Two 696 ball bearings (6 x 15 x 5 mm) carry a motor's shaft, with 12 mm between their facing sides. When the 6 mm shaft is pressed through them, the force must go from one inner ring to the other and not through the balls. Design the piece that does this. It then stays in and turns with the shaft at up to 4,700 rpm.

The inner rings are 8.9 mm across outside; the seals and outer rings beyond that must not be touched. The housing between the bearings is bored to 12 mm. The piece is dropped in before the shaft, and must stand near enough to the middle for the shaft to find it. A screw later clamps the whole stack; allow 2 kN.

It needs to be light and true. 800 a year.

The job is a short column with square ends. I turn it from 7075 bar in one chucking, so that both end faces and the bore share an axis.

It is 12 mm long and 8.4 mm across, just inside the 8.9 mm of the inner rings, so it presses on them alone. The 6.1 mm bore slips over the shaft. That leaves 26 mm² of section, and 2 kN makes 76 MPa, which is easy for this alloy.

Loose in a 12 mm housing, such a thin tube could stand 1.8 mm off centre, and the shaft would miss it. I therefore leave a collar of 11.6 mm on it, 2 mm wide, which keeps it within 0.2 mm of the middle. The collar starts 3 mm from one end, so it stays clear of both bearings' seals. Once the shaft is in, the collar runs free of the housing.

The part in build123d (millimetres):

```python
"""Bearing spacer. Carries the force from ring to ring while the shaft is pressed in, so that none passes through the balls."""

from build123d import *

BEARING_BORE = 6
BEARING_W = 5
TUBE_TOP = 20
PILOT_H = 2
RACE_D = 8.4
SPACER_L, SPACER_COLLAR = TUBE_TOP + PILOT_H - 2 * BEARING_W, (11.6, 3, 5)  # between the inner rings; its collar centres it until the shaft is in


def figure(points, plane=Plane.XY):
    """A sketch through corner points; a third number rounds that corner."""
    with BuildSketch(plane) as sketch:
        Polygon(*[p[:2] for p in points], align=None)
        for x, y, *radius in points:
            if radius and radius[0]:
                fillet(sketch.vertices().sort_by_distance((x, y, 0))[0], radius[0])
    return sketch.sketch


def turn(profile):
    """Adds the round body of a profile of (radius, z)."""
    revolve(figure(profile, Plane.XZ), Axis.Z)


SPACER_BORE = BEARING_BORE + 0.1
SPACER_OUTSIDE = [(RACE_D / 2, 0), *[(d / 2, SPACER_COLLAR[k]) for d, k in ((RACE_D, 1), (SPACER_COLLAR[0], 1), (SPACER_COLLAR[0], 2), (RACE_D, 2))], (RACE_D / 2, SPACER_L)]

with BuildPart() as spacer:
    turn([(SPACER_BORE / 2, 0), *SPACER_OUTSIDE, (SPACER_BORE / 2, SPACER_L)])

result = spacer.part
```
